Design the body of a ball-screw drive, 25 a year. Datum: the screw's axis; "front" faces away from the supporting beam.

- Inside runs a nut carrier 58 mm across, with flats 44 mm apart above and below. Its 10 mm fin leaves at the front.
- Outside, rollers run on two 10 mm rods, 40 mm forward and 18 mm above and below. Each roller may pull its rod forward with 1.1 kN.
- Two sealing lips have 2.6 mm beads, 32.5 mm forward, 10.6 mm above and below.
- End blocks are 1,618 mm apart, each with four M5 screws at ±27 across, ±22 up, which reach 12 mm into the body.
- The mounting face is 44 mm behind. Clamps above and below, 56 mm apart, hook in 3 mm, between 34.5 and 39 mm behind.
- An 8 mm slotted spring pin with a chamfered tip projects 5 mm from that face, level with the screw's axis and 68 mm from the right end, seen from the front. The body is lowered over it and takes 3 kN thrust there.

The section is constant for 1,618 mm and full of grooves, so one extrusion die pays even at this volume. I use 6063-T6, which fills fine shapes well.

The room is 60 mm across with flats 47 mm apart, clearing the carrier by 1 and 1.5 mm. The slot is 16 mm, 3 mm clear on each side of the fin. Round grooves hold the lips' beads. The rods lie in seats with 2 mm hems rolled over them, open on the outer side for the rollers. Whether a hem holds 1.1 kN needs a pull test.

Clamp grooves are 5 mm wide and 4 mm deep, so the hooks never bottom.

For the pin I mill a slot 9 mm wide, open below with a flared mouth, so the body finds it on the way down. The free end of a slotted spring pin stands open, to as much as 8.8 mm: a slot of 8.1 mm would be 0.7 mm too narrow and could jam there, and this one leaves 0.2 mm.

The wall there is 4.5 mm, and the pin's chamfered tip leaves about 3 mm of it to bear. The slot's flank is flat, so the pin touches it along a line and beds in. At some 500 MPa, three times the yield of 6063-T6, it needs 3,000 / (3 × 500) = 2 mm of width, which is a dent of 2² / (4 × 8) = 0.13 mm. The wall takes the thrust, but the body can shift by that much and by its play on the pin, which is up to 1 mm where the hole holds the pin to 8 mm: 1.13 mm in all. Each end is faced and tapped M5.

The part in CadQuery (millimetres):

```python
"""Module profile, the body of the drive.

The origin is on the screw's axis, at the body's right end seen from the brief's front. X runs to the right, Y toward the beam, Z up.
The brief's front is NEAR here; FRONT and REAR are the left and right ends.
"""

import cadquery as cq

PITCH = {3: 0.5, 4: 0.7, 5: 0.8, 6: 1, 8: 1.25, 10: 1.5, 12: 1.75}  # ISO metric coarse


def pair(half, middle=0):
    return (middle - half, middle + half)


BEAM = 180
AXIS_Y = -135
PROFILE_X = (-1150, 468)
PROFILE_L = PROFILE_X[1] - PROFILE_X[0]
SHIM_T = 1  # between beam and body, chosen at each pair of clamps so that the body lies parallel to the guide rails on top of the beam
PROFILE_Y, PROFILE_H = (-42, -BEAM / 2 - SHIM_T - AXIS_Y), 56
ROOM_R, ROOM_H, SLOT_H = 30, 47, 16
PORT_Y, PORT_Z = 27, 22
GROOVE_Y, GROOVE_DEPTH = (34, 39), 4
ROD_D, ROD_Y, ROD_Z = 10, -40, 18
ROD_HEM, ROD_HEM_Z, REBATE_Y, REBATE_Z = 2, 16.5, -31.5, 20.5  # the hem is rolled on to the rod, and the rollers run in the rebate
LIP_Y = -32.5
LIP_Z = 10.6
LIP_BEAD = 2.6
LIP_T = 0.8
LIP_PLAY = 0.4
BLOCK_EAR = 8
DOWEL_D = 8
DOWEL_PLAY = 1  # the free end of the slotted spring pin stands open, to as much as 8.8
DOWEL_SLOT_DEPTH = 6
DOWEL_X = 400 - PROFILE_X[1]


def section():
    return cq.Workplane("YZ", origin=(-PROFILE_L, 0, 0))


def rounded(w, h, r, *places):
    """Bars of the profile's full length, with their long edges rounded."""
    bars = section().pushPoints(places).rect(w, h).extrude(PROFILE_L)
    return bars.edges("|X").fillet(r) if r else bars


def rods(d, y, z):
    return section().pushPoints([(y, side) for side in pair(z)]).circle(d / 2).extrude(PROFILE_L)


def tap(body, x, way, m, length):
    """Blind threads for screws of that length: two pitches deeper than the tip, and drilled three more."""
    for d, depth in ((m, length + 2 * PITCH[m]), (m - PITCH[m], length + 5 * PITCH[m])):
        holes = (
            cq.Workplane("YZ", origin=(x, 0, 0))
            .rarray(2 * PORT_Y, 2 * PORT_Z, 2, 2)
            .circle(d / 2)
            .extrude(way * depth)
        )
        body = body.cut(holes)
    return body


def profile():
    front, back = PROFILE_Y
    rebate = (
        section()
        .polyline([
            (REBATE_Y, REBATE_Z),
            (REBATE_Y, PROFILE_H),
            (ROD_Y - ROD_D, PROFILE_H),
            (ROD_Y - ROD_D, ROD_HEM_Z),
            (ROD_Y, ROD_HEM_Z),
            (ROD_Y, REBATE_Z),
        ])
        .close()
        .extrude(PROFILE_L)
    )
    room = section().circle(ROOM_R).extrude(PROFILE_L).intersect(rounded(2 * ROOM_R + 2, ROOM_H, 0, (0, 0)))
    sides = pair(PROFILE_H / 2)
    return (
        rounded(back - REBATE_Y, PROFILE_H, 1, ((back + REBATE_Y) / 2, 0))
        .union(rounded(-front, 2 * REBATE_Z, 0, (front / 2, 0)))
        .union(rods(ROD_D + 2 * ROD_HEM, ROD_Y, ROD_Z))
        .cut(rods(ROD_D, ROD_Y, ROD_Z))
        .cut(rebate)
        .cut(rebate.mirror("XY"))
        .cut(rods(LIP_BEAD + LIP_PLAY, LIP_Y, LIP_Z))
        .cut(rounded(GROOVE_Y[1] - GROOVE_Y[0], 2 * GROOVE_DEPTH, 0.4, *[(sum(GROOVE_Y) / 2, z) for z in sides]))
        .cut(rounded(4, 1, 0.4, *[(y, z) for y in (-18, 0, 18) for z in sides]))
        .cut(room)
        .cut(rounded(20, SLOT_H, 0, (front + 9, 0)))
        .cut(rounded(LIP_T + 2 * LIP_PLAY, 2 * LIP_Z, 0, (LIP_Y, 0)))
        .cut(rounded(6, 34, 2, (36.5, 0)))
    )


def dowel_slot():
    """Open below, with a flared mouth: the module is lowered over the thrust dowel."""
    x, half, low = DOWEL_X, (DOWEL_D + DOWEL_PLAY) / 2, -PROFILE_H / 2
    back = (0, PROFILE_Y[1], 0)
    slot = (
        cq.Workplane("XZ", origin=back)
        .center(x, low / 2 + 1)
        .slot2D(2 * half - low, 2 * half, 90)
        .extrude(DOWEL_SLOT_DEPTH)
    )
    mouth = (
        cq.Workplane("XZ", origin=back)
        .polyline([(x - half, low + 4), (x - 3 * half, low - 12), (x + 3 * half, low - 12), (x + half, low + 4)])
        .close()
        .extrude(DOWEL_SLOT_DEPTH)
    )
    return slot.union(mouth)


body = profile()
body = tap(body, BLOCK_EAR, -1, 5, 20)
body = tap(body, -PROFILE_L - 8, 1, 5, 20)
result = body.cut(dowel_slot())
```
